A ball bearing, 12 × 28 × 8 mm, carries the bevel pinion in a robot's hand and must not creep out of its seat under the teeth's thrust of about 25 N. The bearing lies flush with the floor of a round pocket 48 mm across. In that floor are four M4 threads on a 38 mm circle, concentric with the bearing. The inner ring, 17 mm across, and a 16 mm shaft turn in the middle and must stay free. The place is greased and closed; 500 retainers a year.

A plain ring over the bearing's outer race is enough, so it is laser-cut from 2 mm DC01 and zinc-plated, with no further machining.

The bore is 23 mm. It overlaps the 28 mm outer ring by 2.5 mm all round and stays 3 mm clear of the turning inner ring. The outside is 47 mm, which drops into the 48 mm pocket with 0.5 mm all round.

Four 4.5 mm holes on the 38 mm circle take M4 button-head screws. Each hole keeps 2.25 mm of metal to the outer edge. The 25 N of thrust is shared by four screws, about 6 N each, so neither thickness nor screws are near a limit. Thread lock keeps the screws in place, since nobody can reach them once the hand is closed.

The model, in build123d:

```python
"""Pinion retainer."""

import math
from collections import namedtuple
from build123d import *

FORE = (1, 0, 0)
LEFT = (0, 1, 0)
UP = (0, 0, 1)
ORIGIN = (0, 0, 0)
Ring = namedtuple("Ring", "t d bore holes")


def facing(at, way):
    """The plane at a point whose normal is way."""
    return Plane(at, x_dir=LEFT if way[0] else FORE, z_dir=way)


def polar(r, angle, about=(0, 0)):
    return about[0] + r * math.cos(math.radians(angle)), about[1] + r * math.sin(math.radians(angle))


def circle(at, way, d, count, start=None, step=None):
    """Points on a pitch circle, half a pitch off the axes unless start says otherwise."""
    start = 180 / count if start is None else start
    return [tuple(facing(at, way).from_local_coords(polar(d / 2, start + k * (step or 360 / count)))) for k in range(count)]


CLEAR = {3: 3.4, 4: 4.5, 5: 5.5, 6: 6.6, 8: 9, 10: 11, 12: 14, 16: 18}
PINION_RETAINER_CIRCLE = 38
PINION_RETAINER = Ring(2, 47, 23, [(x, y, CLEAR[4]) for x, y, _ in circle(ORIGIN, UP, PINION_RETAINER_CIRCLE, 4)])


def disc(d, at=(0, 0)):
    with BuildSketch() as shape:
        with Locations(at):
            Circle(d / 2)
    return shape.sketch


def ring_plan(ring):
    with BuildSketch() as shape:
        Circle(ring.d / 2)
        for u, v, d in [(0, 0, ring.bore), *ring.holes]:
            add(disc(d, (u, v)), mode=Mode.SUBTRACT)
    return shape.sketch


ring = PINION_RETAINER

with BuildPart() as piece:
    extrude(ring_plan(ring), ring.t)

result = piece.part
```
